A racking screw pushes a circuit breaker's truck into its compartment and reacts against the middle of a cross beam, which the screw's holes weaken. We want a reinforcement for that spot.

- Beam: S355 tube, 30 deep, 35 high, wall 2.5, outer corners rounded to 4. It is held at both ends by walls 660 apart.
- Holes at mid-length: 26 diameter in the front wall, 21 in the back wall.
- Load: 900 N at the middle, front to back. That takes 4 N m on the crank, and a person will push harder if the truck jams.
- Behind the beam, the truck's front flange comes down to 1 above the level of the beam's underside. A slide that reaches below that level starts 92 behind the beam's back face.
- Our deburring drum takes nothing longer than 300.
- One per breaker, 1,200 a year.

At its middle the bare beam sees 900 N × 660 / 4 = 149 N m, and with the holes its section has only 14,800 mm⁴ left. That gives 161 N/mm². It would yield at about 2 kN, or 9 N m on the crank, which an arm reaches easily when the truck jams.

The load bends the beam front to back, so material helps most when it reaches far in that direction. A flat plate under the beam can do this, because it passes below the truck's flange. It is 4 thick and 60 deep at the middle, 34 of that behind the beam. The section rises to 119,000 mm⁴, the stress falls to about 47 N/mm², and yield moves to some 7 kN.

Bending fades towards the ends, so the plate tapers to 24 deep. Its length of 300 is the most the drum takes. The front edge stops 4 short of the beam's face, where the tube's corner begins, which leaves room for the weld. It is laser-cut from S355, like the beam.

The part in build123d (millimetres):

```python
"""Beam gusset."""

from math import atan2, cos, degrees, dist, radians, sin, tan
from build123d import *

def polar(centre, radius, angle):
    return (centre[0] + radius * cos(radians(angle)), centre[1] + radius * sin(radians(angle)))


def heading(a, b):
    return degrees(atan2(b[1] - a[1], b[0] - a[0]))


GUSSET_HALF, GUSSET_Y, GUSSET_T = (150, 45), (-26, 34), 4  # under the beam's middle: at its front and at its back
WAYS = {"X": (1, 0, 0), "Y": (0, 1, 0), "Z": (0, 0, 1)}


def across(axis, at):
    return {"X": Plane.YZ.offset(at), "Y": Plane.XZ.offset(-at), "Z": Plane.XY.offset(at)}[axis]


def outline(points):
    """A polygon; a third number rounds that corner."""
    if sum(a[0] * b[1] - b[0] * a[1] for a, b in zip(points, [*points[1:], points[0]])) < 0:
        points = points[::-1]
    corners = []
    for before, p, after in zip([points[-1], *points], points, [*points[1:], points[0]]):
        back, on, r = heading(p, before), heading(p, after), p[2] if len(p) > 2 else 0
        half = ((on - back + 180) % 360 - 180) / 2
        leg, crown = r / tan(radians(abs(half))), r / sin(radians(abs(half))) - r
        corners.append((polar(p, leg, back), polar(p, crown, back + half), polar(p, leg, on)))
    arcs = [Edge.make_three_point_arc(*corner) for corner in corners if dist(corner[0], corner[2]) > 1e-6]
    lines = [Edge.make_line(a[2], b[0]) for a, b in zip(corners, [*corners[1:], corners[0]]) if dist(a[2], b[0]) > 1e-6]
    with BuildSketch() as sketch:
        make_face(arcs + lines)
    return sketch.sketch


def pad(axis, sketch, start, end, mode=Mode.ADD, draft=0):
    """The sketch extruded along an axis; with draft it narrows toward the end."""
    way = Vector(WAYS[axis]) * (1 if end > start else -1)
    face = (across(axis, start) * sketch).face()
    extrude(face if face.normal_at().dot(way) > 0 else -face, abs(end - start), taper=draft, mode=mode)


(wide, narrow), (front, back) = GUSSET_HALF, GUSSET_Y
half = [(wide, front, 2), (wide, -2, 2), (narrow, back, 10)]
with BuildPart() as part:
    pad("Z", outline(half + [(-x, y, r) for x, y, r in half[::-1]]), -GUSSET_T, 0)

result = part.part
```
